Flat X-ray panels have to come out of their trays for cleaning and exchange, without tools. Please design the bar that holds one edge down.

The panel is 460 × 460 × 15 mm, weighs 3.8 kg and lies flat on the tray; its far edge is already caught. Two M6 threads in the tray, 300 mm apart, lie 8 mm outside the near edge, and knurled screws go into them by hand. The tray's upturned front is 16 mm from the line of the screws, on the side away from the panel. A grid slides 30 mm above the tray, and the screw heads, 5 mm high, must stay under it.

The tray may stand upright, lie flat or lean 20° forward, so the bar must hold the panel's weight without rattle. In the upright tray the bar stands on end, and the weight pulls along it. Don't cover more than 8 mm of the panel's edge. Two trays per system make 240 bars a year.

Finger-tight screws must really press on the panel, not just on the tray. So the bar works as a lever. It touches the tray only on a heel 3 mm wide, behind the screws; the rest stands 0.5 mm clear. A lip on the other side rests on the panel.

The heel's middle is 6.5 mm from the screw and the lip's about 11 mm, so 6.5 / 17.5 = 37% of the screw's force reaches the panel. Upright, the panel's 37 N weight pulls along the bar, and only friction holds it, under the lip and under the panel. At a coefficient of 0.2 that takes 37 / (2 × 0.2) = 93 N on the lip, or 93 / 0.37 = 250 N from the screws, 125 N each. An M6 screw gives this at about 0.2 × 125 N × 6 mm = 0.15 N m, which fingers easily reach on a knurled head.

The lip is 3 mm thick and covers 6 mm of the panel's edge. The bar is 18 mm high; with a 5 mm head that makes 23 mm, under the grid at 30.

This section is constant over 340 mm, so I extrude it in 6063-T6, saw it and drill two 6.6 mm holes. The need is only 82 m a year, but it saves milling lip and heel.

CAD program (CadQuery, mm):

```python
"""Panel clamp. The bar runs along z; y is the height over the tray, the screws stand on x = 0, and the panel lies toward -x."""

import cadquery as cq

CLEAR = {3: 3.4, 4: 4.5, 5: 5.5, 6: 6.6, 8: 9, 10: 11, 12: 13.5}  # ISO 273 medium
PANEL_H = 15
TRAY_STOP_X = 150


def panel_clamp_section():
    """It stands on its heel, so that the screws press its lip on the panel."""
    return [(-7.8, 0.5), (5, 0.5), (5, 0), (8, 0), (8, PANEL_H + 3), (-14, PANEL_H + 3), (-14, PANEL_H), (-7.8, PANEL_H)]


section = panel_clamp_section()

bar = cq.Workplane("XY").polyline(section).close().extrude(2 * TRAY_STOP_X + 40)

# The XZ plane faces -y, so the screw holes run up through the bar with a negative length.
screw_holes = (
    cq.Workplane("XZ")
    .pushPoints([(0, 20), (0, 2 * TRAY_STOP_X + 20)])
    .circle(CLEAR[6] / 2)
    .extrude(-(PANEL_H + 3))
)

result = bar.cut(screw_holes)
```
